- The robot weighs 750 g, and its two driven wheels pass all its traction to a smooth maze floor. This is the tyre for one of them.
- Rim: aluminium, 48 mm across and 7.5 wide, plain, without flanges.
- Rolling diameter: 51.3. Distance is counted in wheel turns, so both tyres must match.
- A hexagon key, 1.5 across flats, must pass radially through the tyre at one place, 4.5 from the rim's inner edge.
- Load: 3.7 N in running, up to 54 N when someone leans on the robot. Drive force at the tread is up to 5.7 N.
- Indoors and dry. 800 a year.

Grip and a repeatable diameter are what count here. Natural rubber grips a smooth floor well, and transfer moulding brings the tyre to 51.3 without grinding. Even close moulding leaves about 0.25 either way at this size, so two tyres could differ by 0.5, or 1%. Moulding alone therefore doesn't make them match: the tyres are measured on a 48 mm mandrel, and each robot gets a pair within 0.05 of each other.

The bore is 48.04, which leaves a thin film of adhesive on the 48 rim. That makes the rubber 1.63 thick, so it squashes little under load and the rolling diameter stays steady. The bond covers more than 1,000 mm², so 5.7 N of drive hardly loads it.

I make the tyre 7.3 wide, 0.1 inside each edge of the rim, and round its outer edges by 0.4. The mould parts at the outer shoulder, away from the running surface.

A side pin in the mould forms a single 2 mm hole, 4.4 from the tyre's inner edge. The key measures 1.73 across its corners and passes freely, while the tread loses very little contact.

The model, in FreeCAD:

```python
"""Tyre. Its inner edge is z = 0, which lies 0.1 outward from the rim's inner edge."""

import FreeCAD as App
import Part
from FreeCAD import Vector

TYRE_D = 51.3
RIM_D = 48
TREAD = 7.5
BOND_GAP = 0.04  # the tyre is moulded to size and bonded on: its bore is this much over the rim
TYRE_EDGE, TYRE_INSET = 0.4, 0.1
SET_SCREW_Z = 4.5
TYRE_KEY_HOLE_D = 2
TYRE_W = TREAD - 2 * TYRE_INSET
TYRE_KEY_SEAT = Vector(0, 0, SET_SCREW_Z - TYRE_INSET)

tyre = Part.makeCylinder(TYRE_D / 2, TYRE_W)
tyre = tyre.makeFillet(TYRE_EDGE, [e for e in tyre.Edges if isinstance(e.Curve, Part.Circle)])
tyre = tyre.cut(Part.makeCylinder((RIM_D + BOND_GAP) / 2, TYRE_W))
tyre = tyre.cut(Part.makeCylinder(TYRE_KEY_HOLE_D / 2, TYRE_D, TYRE_KEY_SEAT, Vector(0, 1, 0)))

result = tyre
Part.show(result)
```
